An 800 kg vehicle is craned empty on four upright slings from a spreader frame. Each sling needs a point that takes a 2 t shackle. Reckon with only two of the four carrying, 3.9 kN each, and slings up to 5° out of plumb.

The deck's top is zero height. The point stands in a slot 57 mm wide, fore and aft, between a roller lane and a cabinet wall; the lane's rail reaches up to 275. The cabinet wall reaches up to 675, and over two of the four points a fan's hood stands 18 mm out from it, between 407 and 477. At the foot of the slot there are the 5 mm deck plate and the upright flank of a steel tube, 80 mm high, both free for welding. The shackle's pin has to go in along the slot, near the top of the rail, where a hand can reach it. 160 a year.

Reach, not strength, shapes this piece: the eye must stand 255 mm above the deck to be near the rail's top, in a slot only 57 mm wide.

It is a flat strip with a round head, laser-cut from 12 mm S355 and welded to the tube's flank and the deck. The head is 48 mm across, which leaves 4.5 mm to each wall of the slot. The 24 mm eye faces along the slot.

A straight pull hardly loads it: 3.9 kN on (48 − 24) x 12 mm is 14 MPa. A sling 5° out of plumb sets the thickness. It pulls sideways with 340 N, 175 mm above the tube: 60 N m on a 30 x 12 mm strip, 83 MPa.

Large fillets lead from the 30 mm strip into the head. The strip's lower 80 mm lies against the tube, so the welds are long.

Plumb slings would foul the cabinets. The eye's middle is 28.5 mm from the cabinet wall, and a sling that leans 5° toward it moves 37 mm by the wall's top, 420 mm above the eye. At the two fans even a plumb sling has only 10.5 mm from its middle to the hood, and an 8 mm chain, 30 mm wide, needs 15. The slot has no room to move the eye clear, so the spreader frame's designer is asked to set the frame shorter before the first lift, by 70 mm at each end for each metre of sling. Each sling then leans 4° away from its cabinet. That leaves 21 mm at the hood's lower edge, and stays within the 5° reckoned above.

The part in CadQuery (millimetres):

```python
"""Lifting lug."""

import math
import cadquery as cq

SLOT_Z1 = 300
PLATE_T, PAD_T = 5, 12
DECK_Z = SLOT_Z1 + PLATE_T
LUG_Z = 560
LUG_W = 30
LUG_D = 48
LUG_HOLE = 24


def make_lifting_lug():
    """Its eye, about the origin, stands a little below the rails' tops and looks along the slot between lane and cabinet.

    y is up, and the deck's top is y = -255; DECK_Z and LUG_Z are heights above the floor.
    """
    # the neck's fillets, of radius LUG_W, touch the shank's sides and the eye's rim
    eye_r = LUG_D / 2
    fillet_x = LUG_W / 2 + LUG_W
    fillet_y = -math.sqrt((eye_r + LUG_W) ** 2 - fillet_x**2)
    k = eye_r / (eye_r + LUG_W)
    rim_x, rim_y = k * fillet_x, k * fillet_y

    return (
        cq.Workplane("XY")
        .moveTo(-LUG_W / 2, DECK_Z - LUG_Z)
        .lineTo(LUG_W / 2, DECK_Z - LUG_Z)
        .lineTo(LUG_W / 2, fillet_y)
        .tangentArcPoint((rim_x, rim_y), relative=False)
        .threePointArc((0, eye_r), (-rim_x, rim_y))
        .tangentArcPoint((-LUG_W / 2, fillet_y), relative=False)
        .close()
        .moveTo(0, 0)
        .circle(LUG_HOLE / 2)
        .extrude(PAD_T / 2, both=True)
    )


result = make_lifting_lug()
```
